Each arm of a clockwork toy is driven by a rocking rod, yet the owner must be able to turn it by hand without hurting the gears. Design the piece between rod and arm. Distances run outward from the toy's centre plane along the rod's axis.

- Rod: ends at 19.4 in a 1.6 mm square that begins at 15.8.
- Body side: sheet from 20.77 to 21.0 with a 4.15 mm hole, in which this piece turns and must be held both ways.
- Arm plate: 21.9 to 22.4, hole 2.8 mm. A cover leaves about 4 mm beyond it.
- Stock hardware: curved washer DIN 137 A 2.5 (slips at about 25 N mm when squeezed to 0.42 mm high), washer ISO 7089 M2 (2.2 bore, 0.3 thick), retaining clip DIN 6799 3.2, 0.6 thick.
- Walking asks 3 N mm, through 25°, twice a second.
- Two per toy, 40,000 a year.

The arm's grip depends on one height, so I build that height into the part instead of leaving it to the riveter. From the collar's face to the next step is 0.92 mm: 0.5 for the arm plate and 0.42 for the curved washer. The plain washer is riveted down on that step, and the arm slips at about 25 N mm, well above the 3 of walking.

At 40,000 a year a stepped pin like this is headed from wire, with little waste. The 4 mm body runs in the side sheet. A 6 mm collar outside and the clip inside leave 0.1 mm on each face of it.

The socket is 1.7 mm square and 3 mm deep, which takes 2.8 mm of the rod. It ends 0.4 mm before the rolled clip groove, so the groove doesn't thin its wall. The 2.1 mm tail spreads to a 3 mm head.

The model, in CadQuery:

```python
"""Arm hub. Runs in the body's side. A washer is riveted down on its step, which sets the squeeze of the spring washer:
the arm slips at about 25 N mm, and walking asks 3"""

import cadquery as cq

TIN = 0.23
PLATE = 0.5
LAP = 0.05  # play of the clip in its groove
BODY_W = 42
ARM_X = 22.4
ROD_SQUARE = 1.6
HUB_D, HUB_X, HUB_SOCKET_L, HUB_COLLAR_D, HUB_SEAT_D, HUB_TAIL_D, HUB_HEAD = 4, 16.6, 3, 6, 2.7, 2.1, (3, 0.4)
CLIP_GROOVE_D = 3.2
CLIP_T = 0.6
FRICTION_H = 0.42
BURR_T = 0.3
PLAY = 0.1


def disc(diameter, start, end):
    return cq.Workplane("XY", origin=(0, 0, start)).circle(diameter / 2).extrude(end - start)


CLIP_X, BURR_X = BODY_W / 2 - TIN - PLAY - CLIP_T, ARM_X + FRICTION_H
HUB_STEPS = [(HUB_D, HUB_X, BODY_W / 2 + PLAY), (HUB_COLLAR_D, BODY_W / 2 + PLAY, ARM_X - PLATE), (HUB_SEAT_D, ARM_X - PLATE, BURR_X),
             (HUB_TAIL_D, BURR_X, BURR_X + BURR_T), (HUB_HEAD[0], BURR_X + BURR_T, BURR_X + BURR_T + HUB_HEAD[1])]
HUB_GROOVE = (CLIP_X - LAP, CLIP_X + CLIP_T)

hub = disc(*HUB_STEPS[0]).faces("<Z").edges().chamfer(0.3)
for d, start, end in HUB_STEPS[1:]:
    hub = hub.union(disc(d, start, end))

groove = disc(HUB_COLLAR_D, *HUB_GROOVE).cut(disc(CLIP_GROOVE_D, *HUB_GROOVE))
socket = (
    cq.Workplane("XY", origin=(0, 0, HUB_X))
    .rect(ROD_SQUARE + PLAY, ROD_SQUARE + PLAY)
    .extrude(HUB_SOCKET_L)
    .edges("|Z")
    .fillet(0.1)
)

result = hub.cut(groove).cut(socket)
```
